Six leads pass from a robot's fixed elbow housing into its rolling forearm. Beyond this piece they twist by ±180°; at this piece they must stand still, and dust must not get past.

- Housing bore: 56 mm across, open for 11 mm from the outer face before a turning sleeve begins.
- The sleeve has a 42 mm bore, which the leads must enter without touching.
- Leads: two of 7 mm, two of 8 mm, two of 10 mm.
- The leads have plugs on and are already in place when this piece is fitted.
- Some grease may reach it.
- Flat face round the bore: 88 mm across, but cut off 37 mm below the bore's axis by the floor of the cable trough, which runs outward from there, and covered from 32.9 mm above the axis by the flange of a motor.
- Yearly need: 300.

The piece has to grip, seal and go on round leads that can't be threaded through it. That calls for rubber, and NBR stands the grease. It is pressed in a simple two-plate mould.

The plug is 57 mm across, 0.5 mm oversize all round in the 56 mm bore, and 8 mm long, so it stays 3 mm clear of the turning sleeve. A 60 mm flange, 3 mm thick, stops it at the face, 2.9 mm clear of the motor, and a 1.5 mm chamfer leads it in.

Each lead has its own hole, 0.5 mm smaller than the lead. The holes lie on a 13 mm radius. The thickest lead then reaches 13 + 5 = 18 mm from the centre, inside the sleeve's 21. At least 3.8 mm of rubber stays between neighbours.

After moulding, a knife slits each hole to the rim, and the bush is laid round the leads and pushed home.

The model, in build123d:

```python
"""Lead bush. It is pressed into the housing behind the roll sleeve, and grips each lead of the wrist in a hole of its own. The holes are slit to the rim with a knife"""

import math
from typing import NamedTuple
from build123d import *

SHOULDER_AHEAD, SHOULDER_HIGH = 200, 600
ARM_LENGTH = 1150
FOREARM_RISE = 225
SHOULDER_AT = Vector(-SHOULDER_AHEAD, 0, SHOULDER_HIGH)
ELBOW_AT = SHOULDER_AT + (0, 0, ARM_LENGTH)
LEAD_IN = 0.8  # chamfer on pilots, seats and shaft ends
PLAY = 0.04


def across_x(x, way=1, at=Vector()):
    """The plane square to x, so far along it from a point; its normal points the given way."""
    return Plane(at + (x, 0, 0), x_dir=(0, 1, 0), z_dir=(way, 0, 0))


def across_y(y, way=1, at=Vector()):
    return Plane(at + (0, y, 0), x_dir=(1, 0, 0), z_dir=(0, way, 0))


def polar(r, angle, centre=(0, 0)):
    return centre[0] + r * math.cos(math.radians(angle)), centre[1] + r * math.sin(math.radians(angle))


def ring(r, count, first=None):
    """Evenly spaced spots on a circle; they straddle the first axis unless an angle is given."""
    return [polar(r, (180 / count if first is None else first) + 360 * k / count) for k in range(count)]


class Key(NamedTuple):
    """A shaft's diameter and its DIN 6885 A key."""
    shaft: float
    width: float
    height: float
    length: float
    sunk: float  # depth of the keyway in the shaft
    hub: float  # depth of the keyway in the hub
    screw: int  # thread in the shaft's end
    washer: tuple  # diameter and thickness of the washer there


LARGE_KEY, SMALL_KEY = Key(35, 10, 8, 32, 5, 3.3, 8, (44, 5)), Key(22, 6, 6, 20, 3.5, 2.8, 6, (28, 4))


class Ring(NamedTuple):
    """A bearing or a DIN 3760 lip seal."""
    bore: float
    outside: float
    width: float

    @property
    def tight(self):
        """The interference of the bearing's ring that turns, m5 or N7. The ring that stands slides, H7 or g6."""
        return 0.016 if self.bore < 50 else 0.028

    @property
    def shaft_r(self):
        return (self.bore + self.tight) / 2

    @property
    def seat_r(self):
        return self.outside / 2 + PLAY / 4


THIN_BEARING = Ring(80, 100, 10)
ROLL_SEAL = Ring(50, 72, 8)


class Motor(NamedTuple):
    """A servo motor. Its flange's face is z = 0, the shaft points to +z and the terminal box to +x."""
    square: float
    flange: float
    pilot: float
    bolt_r: float
    bolt: int
    body_r: float
    stator: float  # the three lengths behind the flange's face
    brake: float
    encoder: float
    shaft: float
    key: Key
    shoulder: float
    key_at: float
    o_ring: float  # the bore of the O-ring in the flange
    box: tuple  # the terminal box: reach, width
    cap_r: float


LARGE_MOTOR = Motor(180, 20, 114.3, 100, 12, 86, 150, 222, 255, 79, LARGE_KEY, 34, 56, 125, (110, 60), 40)
SMALL_MOTOR = Motor(130, 12, 110, 72.5, 8, 56, 115, 160, 190, 50, SMALL_KEY, 13, 38, 118, (76, 44), 52)


class Reducer(NamedTuple):
    """A cycloidal reducer with its own main bearings. The carrier's face is z = 0, and the body lies toward +z."""
    ratio: float
    length: float
    carrier_r: float
    input_r: float
    body_r: float
    flange_r: float
    flange: tuple  # from, to
    case_bolts: tuple  # radius, count, thread
    carrier_bolts: tuple
    race: float  # the main bearings' section
    o_rings: tuple  # bores of those in the carrier's face and on the case
    ways: tuple = ()  # three holes that let the grease through the carrier: radius, diameter, angle of the first


ELBOW_UNIT = Reducer(219, 145, 128, 30, 142, 165, (24, 59), (153.5, 24, 12), (104, 16, 16), 10, (173, 279), (58, 20, 0))
ROLL_UNIT = Reducer(32, 118, 98, 42, 112, 133, (53, 83), (123, 16, 10), (70, 12, 12), 20, (116, 219), (52, 8, 270))
CASE_PILOT = 14


class Stage(NamedTuple):
    """The spur stage in front of a hollow reducer. Heights are from the carrier's face."""
    module: float
    pinion: int
    gear: int
    angle: float  # where the motor stands
    low: float  # the gear's underside
    width: float
    bore: float
    bolts: tuple
    bearing: Ring
    motor: Motor
    motor_at: float
    seal: Ring

    @property
    def apart(self):
        return self.module * (self.pinion + self.gear) / 2

    @property
    def hub_r(self):
        return self.bolts[0] + 8

    @property
    def bearing_at(self):
        return self.low + self.width + 2

    @property
    def bearing_end(self):
        return self.bearing_at + self.bearing.width

    @property
    def seal_end(self):
        return self.bearing_end + 3 + self.seal.width


ROLL_STAGE = Stage(2, 22, 86, 115, 128, 18, 56, (68, 8, 6), THIN_BEARING, SMALL_MOTOR, 188, ROLL_SEAL)
BEARING_FLOAT = 1  # the reducer locates each centre gear, so the outer ring of the gear's bearing floats in a seat that is so much deeper
ELBOW = across_y(170, -1, ELBOW_AT)
ROLL = across_x(-468, 1, ELBOW_AT + (0, 0, FOREARM_RISE))
ELBOW_MOTOR = across_y(-42, 1, ELBOW_AT)
ROLL_MOTOR = Plane(ROLL.from_local_coords((*polar(ROLL_STAGE.apart, ROLL_STAGE.angle), ROLL_STAGE.motor_at)), x_dir=(0, 0, 1), z_dir=(-1, 0, 0))
BARREL_TO = 160
BARREL_WALL = 30
LEAD_BUSH, BUSH_FLANGE, BUSH_SQUEEZE, BUSH_HOLES_R = 8, (30, 3), 0.5, 13  # it shuts the way into the forearm: length; radius, thickness; its oversize and that of each lead; where they lie
BUNDLE_R = {"base": 22.5, "motors": 15, "arm": 17.5, "elbow": 15, "wrist": 12.5}  # the harness's sections, and so the bores of their clips


def path(points):
    """The lines and arcs round a closed outline: (start, end) or (start, middle, end). A third number rounds its corner."""
    stops = []
    for before, corner, after in zip(points[-1:] + points[:-1], points, points[1:] + points[:1]):
        at = Vector(corner[:2])
        if len(corner) < 3 or not corner[2]:
            stops.append((at,))
            continue
        a, b = (Vector(before[:2]) - at).normalized(), (Vector(after[:2]) - at).normalized()
        half = math.acos(a.dot(b)) / 2
        run = corner[2] / math.tan(half)
        stops.append((at + a * run, at + (a + b).normalized() * (corner[2] / math.sin(half) - corner[2]), at + b * run))
    parts = []
    for stop, following in zip(stops, stops[1:] + stops[:1]):
        if len(stop) == 3:
            parts.append(stop)
        if (following[0] - stop[-1]).length > 1e-6:
            parts.append((stop[-1], following[0]))
    return parts


def outline(points, plane=Plane.XY):
    edges = [Edge.make_line(*part) if len(part) == 2 else Edge.make_three_point_arc(*part) for part in path(points)]
    return plane.location * Face(Wire(edges))


def turned(profile, plane=Plane.XY):
    """The solid of a profile (radius, height) about a plane's normal."""
    return plane.location * Solid.revolve(outline(profile, Plane.XZ), 360, Axis.Z)


def disc(r, low, high, plane=Plane.XY, bore=0):
    return turned([(bore, low), (r, low), (r, high), (bore, high)], plane)


def cut(*solids):
    """Takes solids away from the part that is being built."""
    for solid in solids:
        add(solid, mode=Mode.SUBTRACT)


def seen_from(origin, plane):
    """A plane of the robot in the coordinates of the link that has this origin."""
    return Plane(plane.origin - origin, x_dir=plane.x_dir, z_dir=plane.z_dir)


def flipped(plane):
    return Plane(plane.origin, x_dir=plane.x_dir, z_dir=-plane.z_dir)


class Seat(NamedTuple):
    """A stepped bore. The face's normal points out of the metal; each step is a radius and its depth under that face."""
    face: Plane
    steps: list
    fits: tuple = ()  # the steps that locate something, and so have a lead-in

    def solid(self):
        profile, top = [(0, 0)], 0
        for k, (r, depth) in enumerate(self.steps):
            profile += [(r + LEAD_IN, -top), (r, -top - LEAD_IN)] if k in self.fits else [(r, -top)]
            profile.append((r, -depth))
            top = depth
        return turned(profile + [(0, -top)], self.face)


def machine(seats, holes):
    """Cuts seats and holes into the part that is being built."""
    cut(*(seat.solid() for seat in seats.values()))
    for pattern in holes.values():
        add(pattern.solids(), mode=Mode.SUBTRACT)


def motor_seat(plane, motor, depth):
    return Seat(flipped(plane), [(motor.pilot / 2, depth)], (0,))


def bearing_seat(plane, stage, through):
    """The floating seat of a centre gear's bearing, the relief behind it, the seat of the lip seal and the way for the cable sleeve."""
    r, width = stage.bearing.outside / 2, stage.bearing.width
    steps = [(stage.bearing.seat_r, width + BEARING_FLOAT), (r - 4, width + 3), (stage.seal.outside / 2, stage.seal_end - stage.bearing_at), (stage.seal.bore / 2 + 3, through + 2 - stage.bearing_at)]
    return Seat(flipped(plane.offset(stage.bearing_at)), steps, (0, 2))


HOUSING_ROLL = seen_from(ELBOW_AT, ROLL)
HOUSING_MOTOR_3, HOUSING_MOTOR_4 = seen_from(ELBOW_AT, ELBOW_MOTOR), seen_from(ELBOW_AT, ROLL_MOTOR)
BARREL_SEAT = ELBOW.origin.Y - ELBOW_UNIT.flange[1]
HOUSING_SEATS = {
    "case 3": Seat(across_y(BARREL_TO), [(ELBOW_UNIT.flange_r + 2, BARREL_TO - BARREL_SEAT), (ELBOW_UNIT.body_r, BARREL_TO - BARREL_SEAT + CASE_PILOT + 2)], (1,)),
    "motor 3": motor_seat(HOUSING_MOTOR_3, LARGE_MOTOR, BARREL_WALL + 1),
    "case 4": Seat(flipped(HOUSING_ROLL.offset(ROLL_UNIT.flange[1])), [(ROLL_UNIT.body_r, CASE_PILOT + 3)], (0,)),
    "bearing": bearing_seat(HOUSING_ROLL, ROLL_STAGE, ROLL_STAGE.motor_at),
    "motor 4": motor_seat(HOUSING_MOTOR_4, SMALL_MOTOR, 6),
}


def broken(profile, *which, by=LEAD_IN):
    """A profile with the corners of those numbers chamfered."""
    points = []
    for k, corner in enumerate(profile):
        at = Vector(corner[:2])
        ends = [at + (Vector(other[:2]) - at).normalized() * by for other in (profile[k - 1], profile[(k + 1) % len(profile)])] if k in which else []
        points += [(end.X, end.Y) for end in ends] or [corner]
    return points


def revolved(profile, holes=None):
    """A round piece from its profile (radius, height), with its holes."""
    with BuildPart() as part:
        with BuildSketch(Plane.XZ):
            add(outline(profile))
        revolve(axis=Axis.Z)
        machine({}, holes or {})
    return part.part


LEADS = {"power 1": 14, "power 2": 14, "power 3": 14, "power 4": 10, "power 5": 10, "power 6": 10, "air 1": 8, "air 2": 8, "earth": 5, **{f"encoder {axis}": 7 for axis in range(1, 7)}}  # diameters


def packed(section, outer, core=()):
    """Each lead's place in a tied bundle: the outer ones lie side by side against its clip, round the core."""
    radii = [BUNDLE_R[section] - LEADS[name] / 2 for name in outer]
    arcs = [math.asin(LEADS[name] / 2 / r) for name, r in zip(outer, radii)]
    spots = [polar(r, 360 * (sum(arcs[:k]) + arcs[k] / 2) / sum(arcs)) for k, r in enumerate(radii)]
    inner = ring(LEADS[core[0]] / 2 / math.sin(math.pi / len(core)), len(core)) if core[1:] else [(0, 0)]
    return dict(zip([*outer, *core], spots + inner))


THIN = packed("wrist", ["encoder 5", "air 1", "power 5", "encoder 6", "air 2", "power 6"])
SPREAD = {name: polar(BUSH_HOLES_R, math.degrees(math.atan2(v, u))) for name, (u, v) in THIN.items()}

r, (flange, thick) = HOUSING_SEATS["bearing"].steps[-1][0] + BUSH_SQUEEZE, BUSH_FLANGE
with BuildPart() as bush:
    add(revolved(broken([(0, -thick), (flange, -thick, 1), (flange, 0), (r, 0), (r, LEAD_BUSH), (0, LEAD_BUSH)], 4, by=1.5)))
    for name, spot in SPREAD.items():
        with Locations(spot):
            add(disc((LEADS[name] - BUSH_SQUEEZE) / 2, -thick, LEAD_BUSH), mode=Mode.SUBTRACT)

result = bush.part
```
